The palm of a small robot hand: it carries one servo and the pivots of two fingers. 2,000 a year, indoors.

Datum: the middle of the plane where it meets the wrist bracket, z toward the fingertips, x across the hand. That bracket has M2 clearance holes at (±7, 0) and (0, 7), and M2 threads at (±9.5, -6). Screw heads are 4 mm.

The pivots run along y at x = ±11.25, z = 17.5. At x = -11.25 is the servo: body 23 x 12 mm, centred on x = -5.95, ears against the plane y = 16.5 from outside, M2 screws at x = -19.95 and 8.05. Its horn's centre screw goes in from -y. At x = 11.25 a sleeve ends at y = -9 and has an M3 thread there.

Spacers between the finger plates pass above z = 30 when closed. Stall torque is 0.18 N m.

The servo's ears and the sleeve's end fix two parallel planes, and the wrist gives a third at right angles. That is a U, laser cut from 1.5 mm 5052 aluminium and folded, 27 mm over its legs.

The servo leg has a 23.3 x 12.3 mm opening and two M2 threads. It reaches out to x = -23.5, which leaves 2.5 mm of metal beyond the outer thread. At stall an ear screw carries 0.18 / 0.028 = 6.4 N.

The other leg holds the sleeve with one screw through a 3.2 mm hole. A 7.5 mm hole opposite the servo lets a driver reach the horn's screw.

Three M2 threads in the web take screws from the wrist side. The other two screws go in from the hand. Their heads would foul the bend, so it is notched 4.2 mm wide there.

Both legs are 26 mm high and stay under the spacers.

CAD program (build123d, mm):

```python
"""Gripper housing."""

from build123d import *

HAND = 40
M2 = 2
M2_CLEAR = 2.2
M3_CLEAR = 3.2
SERVO_PLAY = 0.3
MICRO_L, MICRO_W, MICRO_AXIS = 23, 12, 6.2
MICRO_MIDDLE = MICRO_L / 2 - MICRO_AXIS
MICRO_EAR_HOLES = [MICRO_MIDDLE - 14, MICRO_MIDDLE + 14]
HORN_PCD = 14
SHEET = 1.5
BEND_R = 1.5  # one thickness inside
BEND_OUT = BEND_R + SHEET
CENTRE_HOLE = 8
FORK_AXIS = 22.5
FORK_TAPS = [(-6, -9.5), (-6, 9.5)]
HOUSING_L, HOUSING_H, HOUSING_R = 39, 26, 6
COVER_Y, SEAT_Y = -10.5, 16.5
HOUSING_AXIS = HAND - FORK_AXIS
SEAT_OUTLINE = [(19.5, 0), (19.5, 5), (13, 11.5), (13, HOUSING_H), (-23.5, HOUSING_H), (-23.5, 12), (-19.5, 8), (-19.5, 0)]
HOUSING_TAPS = [(-HORN_PCD / 2, 0), (HORN_PCD / 2, 0), (0, HORN_PCD / 2)]
HOUSING_NOTCH = (4.2, 4)
ACCESS_HOLE = 7.5
MODULE = 1.25
TEETH = 18
PITCH_R = MODULE * TEETH / 2
ON_FLOOR = (Align.CENTER, Align.CENTER, Align.MIN)
CUT = Mode.SUBTRACT


def block(x, y, z, mode=Mode.ADD):
    """A box between three pairs of limits, in the part that is being built."""
    with Locations((min(x), min(y), min(z))):
        Box(*(abs(b - a) for a, b in (x, y, z)), align=Align.MIN, mode=mode)


def rounds(d, z, at=((0, 0),), mode=Mode.ADD):
    """Upright cylinders between two heights."""
    with Locations(*[(x, y, min(z)) for x, y in at]):
        Cylinder(d / 2, abs(z[1] - z[0]), align=ON_FLOOR, mode=mode)


def across(width, middle=0):
    return middle - width / 2, middle + width / 2


def channel(near, far, height):
    """The U section of a bracket, between the outer faces of its legs."""
    with BuildSketch(Plane.YZ) as section:
        with Locations(((near + far) / 2, height)):
            RectangleRounded(far - near, 2 * height, BEND_OUT)
            RectangleRounded(far - near - 2 * SHEET, 2 * (height - SHEET), BEND_R, mode=CUT)
            Rectangle(far - near, height, align=(Align.CENTER, Align.MIN), mode=CUT)
    return section.sketch


SEAT_TAPS = [(x - PITCH_R, HOUSING_AXIS) for x in MICRO_EAR_HOLES]
HOUSING_SLOTS = [(y, x) for x, y in FORK_TAPS]

with BuildSketch() as seat:
    Polygon(*SEAT_OUTLINE, align=None)
    fillet(seat.vertices().filter_by(lambda v: v.Y > 1), 4)
    with Locations((MICRO_MIDDLE - PITCH_R, HOUSING_AXIS)):
        Rectangle(MICRO_L + SERVO_PLAY, MICRO_W + SERVO_PLAY, mode=CUT)
    with Locations(*SEAT_TAPS):
        Circle(M2 / 2, mode=CUT)
with BuildSketch() as cover:
    Rectangle(HOUSING_L, HOUSING_H, align=(Align.CENTER, Align.MIN))
    fillet(cover.vertices().group_by(Axis.Y)[-1], HOUSING_R)
    with Locations((PITCH_R, HOUSING_AXIS)):
        Circle(M3_CLEAR / 2, mode=CUT)
    with Locations((-PITCH_R, HOUSING_AXIS)):
        Circle(ACCESS_HOLE / 2, mode=CUT)
    with Locations(*[(x, 0) for x, _ in HOUSING_SLOTS]):
        Rectangle(*HOUSING_NOTCH, align=(Align.CENTER, Align.MIN), mode=CUT)
with BuildPart() as housing:
    extrude(Plane.XZ.offset(-SEAT_Y) * seat.sketch, SEAT_Y - COVER_Y - BEND_OUT)
    extrude(Plane.XZ.offset(-COVER_Y) * cover.sketch, -BEND_OUT)
    extrude(channel(COVER_Y, SEAT_Y, HOUSING_H + 1), HOUSING_L, both=True, mode=Mode.INTERSECT)
    rounds(CENTRE_HOLE, (0, SHEET), mode=CUT)
    rounds(M2, (0, SHEET), HOUSING_TAPS, CUT)
    rounds(M2_CLEAR, (0, SHEET), HOUSING_SLOTS, CUT)
    for x, y in HOUSING_SLOTS:
        block(across(M2_CLEAR, x), (y, COVER_Y), (0, SHEET), CUT)

result = housing.part
```
